Each rail of a dumbbell rack ends in a bracket that the owner slides over an arm by hand and fixes with one M10 bolt. There are twelve to a rack, 240,000 a year.

The arm is a tube 70 mm wide and 50 mm high with 12 mm corners. Take the middle of its inner side face as the datum. The bolt runs through the arm from top to bottom, 35 mm in from there. The rail is a tube 15 mm wide and 30 mm high, welded to your bracket square to that face and centred on the datum. Both of its ends get closed by welding. Arm and bracket are each painted about 0.07 mm thick.

If dumbbells gather at one end, the rail brings down 550 N. Allow 1.5 times that with no permanent set. The joint must also keep the rail from swivelling.

A U that straddles the arm lets the upper ear hang on the tube, the web lie against its side and stop the rail swivelling, and one bolt clamp everything. It is pressed from 3 mm strip, 30 mm wide.

The ear is loaded 13.5 mm out from the point where the tube's top becomes flat. There 550 N gives 165 MPa, and 248 MPa at 1.5 times. S235 would yield, so I use S355. A bead across each bend stiffens it against opening.

The ears are 50.6 mm apart. The 0.6 mm of play covers paint and tolerances, and the bolt draws it shut. The inside bend radius is 10 mm, under the tube's 12, so the bracket doesn't ride on the tube's corners. It also leaves 30.6 mm of flat web for the 30 mm rail.

A 6 mm hole in the web vents the rail while it is welded shut. The ears have round ends and 11 mm holes, pierced in line after forming.

The model, in CadQuery:

```python
"""Bracket. The web's outside is at z = 0 and the ears rise from it.

The brief's datum, on the arm's side face, is at z = 3. From there z runs into the arm, and y runs from the arm's bottom to its top.
"""

import cadquery as cq

TUBE_W = 70
TUBE_H = 50
PLAY = 0.6  # of the arm between the ears, for paint and tolerances; the bolt draws it shut
BOLT_HOLE = 11
PLATE_T = 3  # of the strip
BRACKET_W, BRACKET_R = 30, 10
BEAD_FOOT, BEAD_TOP, BEAD_R = 14, 6, 6.5  # a stiffening bead across each bend of a bracket: its widths and inside radius
VENT = 6  # lets the air out of a rail as it is welded shut
EAR_OUT = (TUBE_H + PLAY) / 2 + PLATE_T


def bracket_form(inset, width=BRACKET_W):
    """The solid within a bracket's outer face (inset 0) or inner face (inset PLATE_T)."""
    rows = [(width, BRACKET_R), (BEAD_FOOT, BRACKET_R), (BEAD_TOP, BEAD_R)]
    sections = [
        cq.Sketch()
        .rect(2 * (EAR_OUT - inset), 2 * (TUBE_W - inset))
        .vertices()
        .fillet(radius + PLATE_T - inset)
        .moved(cq.Location(cq.Vector(0, 0, across / 2)))
        for across, radius in rows + [(-across, radius) for across, radius in reversed(rows)]
    ]
    return cq.Workplane("YZ", origin=(0, 0, TUBE_W)).placeSketch(*sections).loft(ruled=True)


bolt = PLATE_T + TUBE_W / 2
outline = (
    cq.Workplane("XZ")
    .slot2D(2 * bolt + BRACKET_W, BRACKET_W, 90)
    .moveTo(0, bolt)
    .circle(BOLT_HOLE / 2)
    .extrude(TUBE_H, both=True)
)
vent = cq.Workplane("XY").circle(VENT / 2).extrude(PLATE_T)

result = bracket_form(0).cut(bracket_form(PLATE_T)).intersect(outline).cut(vent)
```
